Inside each leg of a bed trainer, two parallel bars form a lever that presses a floor pad down. This part joins their rear ends and takes the push.

- The bars are 6.35 mm plates with 39 mm between them.
- They must first slide past a 35 mm sleeve in the leg, so the part goes in afterwards, without heat or welding.
- From below, the domed head of an M8 screw pushes at its middle with up to 600 N, and slides a little as the lever turns by 2.5 degrees.
- Above it stands a return spring, 18 mm outside and 14.8 inside. The spring needs 22 mm of height, and its upper seat is 38 mm above the pushing screw's head. It must be kept central.
- Yearly need: 2,000. Damp floors, no maintenance.

The height is settled by the stack: 38 mm less 22 for the spring leaves 16, and 15.875 mm flat bar is stock. I saw the block from S235 bar, 31.75 mm long and 38.6 wide, so it drops between the bars with 0.2 mm at each side. Then it is zinc plated.

Since it can't be welded in place, two 6 mm dowel pins hold it. Their holes are reamed 0.02 mm under size, 9 mm either side of the middle. Two pins also stop it turning. In four shear planes, 600 N is only about 5 MPa.

A 6.8 mm hole in the top, 12.5 mm deep to its shoulder, has 10 mm of M8 thread. It takes a screw 8 mm long, whose 13 mm head centres the spring. The pins stand far enough apart to leave 2 mm of steel beside that thread. The underside stays plain for the pushing screw to slide on. The drill's point leaves only 1.3 mm of steel above it, so the hole must go no deeper. The pushing screw has a 5 mm socket in its crown and bears with the rim of that, where the floor is about 3 mm thick; in shear round the hole, 600 N is about 8 MPa.

The model, in FreeCAD:

```python
"""Heel block."""

import math
import FreeCAD as App
import Part
from FreeCAD import Vector

PRESS = 0.02  # the hole for a dowel is so much under size
HEEL_BLOCK = (31.75, 15.875)  # length, height
HEEL_PINS = 9  # from its middle
LIFT_BAR_Y = 19.5
SIDES = (-1, 1)
Y = Vector(0, 1, 0)
Z = Vector(0, 0, 1)


def tan(degrees):
    return math.tan(math.radians(degrees))


def hole(shape, origin, way, diameter, depth, blind=False):
    shape = shape.cut(Part.makeCylinder(diameter / 2, depth, origin, way))
    if blind:
        shape = shape.cut(Part.makeCone(diameter / 2, 0, diameter / 2 / tan(59), origin + way * depth, way))
    return shape


(length, height), half = HEEL_BLOCK, LIFT_BAR_Y - 0.2
part = Part.makeBox(length, 2 * half, height, Vector(-length / 2, -half, 0))
part = hole(part, Vector(0, 0, height), Vector(0, 0, -1), 8, 12.5, blind=True)
for s in SIDES:
    part = hole(part, Vector(s * HEEL_PINS, -half, height / 2), Y, 6 - PRESS, 2 * half)

result = part
Part.show(result)
```
